A bare camera board needs a mount for a C-mount lens, on a drone that photographs seedlings. 25 a year.

- Lens: thread 1 inch x 32, 4 mm long; it focuses 17.526 mm behind its flange. It weighs 45 g, and a hard landing loads it with about 6 N.
- A spacer ring between lens and mount, chosen from 0.05 to 1 mm, takes up tolerances. Design for 0.5 mm.
- Board: 32 mm square, M2 holes on a 26 mm square. Its image plane lies 0.9 mm in front of the board's face, under a cover glass 14 x 14 mm.
- Carrier: a plate in front of the board with a 30.4 mm hole for the mount, and threads for the same four M2 screws, which clamp board, mount and carrier together.
- The focus must hold between a cold morning and 35 °C, in damp air.

One length matters: from the lens's seat to the board. It is 17.526 + 0.9 - 0.5 = 17.93 mm, and the spacer takes up what the machining leaves. The focus must hold with temperature and the thread must bear repeated fitting, so I choose aluminium 6061-T6 over a printed plastic.

The piece is nearly all round, so it is turned and threaded from bar. The barrel is 30 mm across and drops into the carrier's hole with 0.2 mm to spare all round. The thread is 6 mm long; with the spacer in place the lens enters 3.5 mm. Behind it the bore opens to 28 mm, which clears the cover glass and leaves a 1 mm wall to save mass.

At the back a flange 3 mm thick is milled to the board's 32 mm square and drilled 2.4 mm on the 26 mm square. It lies between board and carrier, so the same four screws hold all three. Anodising protects it from the damp.

The model, in CadQuery:

```python
"""Lens holder. C-mount thread at z = 0; the camera board lies on the square flange."""

import cadquery as cq

LEAD_IN = 0.3
CLEAR = {2: 2.4, 2.5: 2.9, 3: 3.4}
LENS_D = 30
C_THREAD = 25.4
C_FLANGE = 17.526
HOLDER_FLANGE, HOLDER_THREAD, HOLDER_BORE = 3, 6, 28
CAMERA_W, CAMERA_PITCH, CAMERA_CORNER = 32, 26, 3
IMAGE_H = 0.9
SHIM_T = 0.5  # picked from a set of 0.05 to 1 when the back focus is set
HOLDER_LEN = round(C_FLANGE + IMAGE_H - SHIM_T, 2)


flange = (
    cq.Workplane("XY", origin=(0, 0, HOLDER_LEN))
    .rect(CAMERA_W, CAMERA_W)
    .extrude(-HOLDER_FLANGE)
    .edges("|Z")
    .fillet(CAMERA_CORNER)
    .faces(">Z")
    .workplane(origin=(0, 0, HOLDER_LEN))
    .rarray(CAMERA_PITCH, CAMERA_PITCH, 2, 2)
    .hole(CLEAR[2])
)

barrel = (
    cq.Workplane("XY")
    .circle(LENS_D / 2)
    .extrude(HOLDER_LEN - HOLDER_FLANGE)
    .faces("<Z")
    .edges()
    .chamfer(LEAD_IN)
)

holder = (
    flange.union(barrel)
    .faces(">Z")
    .workplane(origin=(0, 0, HOLDER_LEN))
    .circle(HOLDER_BORE / 2)
    .cutBlind(-(HOLDER_LEN - HOLDER_THREAD))
    .faces("<Z")
    .workplane(origin=(0, 0, 0))
    .hole(C_THREAD)
)

result = holder
```
